The rear stabilisers of a tracked robot are set by hand and held by a friction clutch. One member of that clutch must stand still: this part ties it to the hull.

Take the stabilisers' axis as datum. A 24 mm hub turns inside the part. Friction washers, 48 mm outside and 24.3 mm inside, press on both its faces, which are 10 mm apart. Behind the axis the nylon hull has a slot 14.2 mm high and 12 mm wide, with its mouth at 46 mm and its floor at 67 mm. The axis itself moves 2 mm either way along the slot when the tracks are tensioned, and the part has to follow. The clutch slips at 30 N m, in both directions. The place is dry. 150 a year will do.

The part is flat and the washers want two parallel faces, so it is laser cut from 10 mm 6061-T6 plate and tumbled. The plate's own surfaces serve as friction faces.

A 50 mm disc covers the washers, and its 24.4 mm hole clears the hub. From it a 13.6 mm wide arm reaches 64 mm from the axis, with 0.3 mm of play above and below in the slot. It slides there as the axis moves. At the rear end of that travel its tip stays 1 mm short of the slot's floor; at the other end 16 mm still engage.

A closer fit would be too tight. The hole lets the arm sit 0.2 mm behind the axis, so the tip of a 65 mm arm could meet the floor 0.2 mm before the travel ends, and stop the axle there. Laser cutting holds about 0.2 mm either way in 10 mm plate, which could use up all the play of a 14 mm wide arm, 0.1 mm above and below.

At 30 N m the tip pushes with about 30 / 0.062 = 484 N. Where the arm leaves the disc, 38 mm further in, that bends a 13.6 x 10 mm section to 60 MPa, about a fifth of the yield strength.

CAD program (OpenSCAD, mm):

```openscad
// Torque arm.

$fn = 96;

GEAR_FACE = [61, 71];
CLUTCH_D = 24;

eps = 0.01;

module rectangle(x0, x1, y0, y1, radius = 0) {
    offset(r = radius)
        offset(delta = -radius)
            translate([x0, y0])
                square([x1 - x0, y1 - y0]);
}

module arm() {
    thickness = GEAR_FACE[1] - GEAR_FACE[0];

    difference() {
        linear_extrude(height = thickness)
            union() {
                circle(d = 50);
                rectangle(0, 64, -6.8, 6.8, 2);
            }
        translate([0, 0, -eps])
            cylinder(d = CLUTCH_D + 0.4, h = thickness + 2 * eps);
    }
}

arm();
```
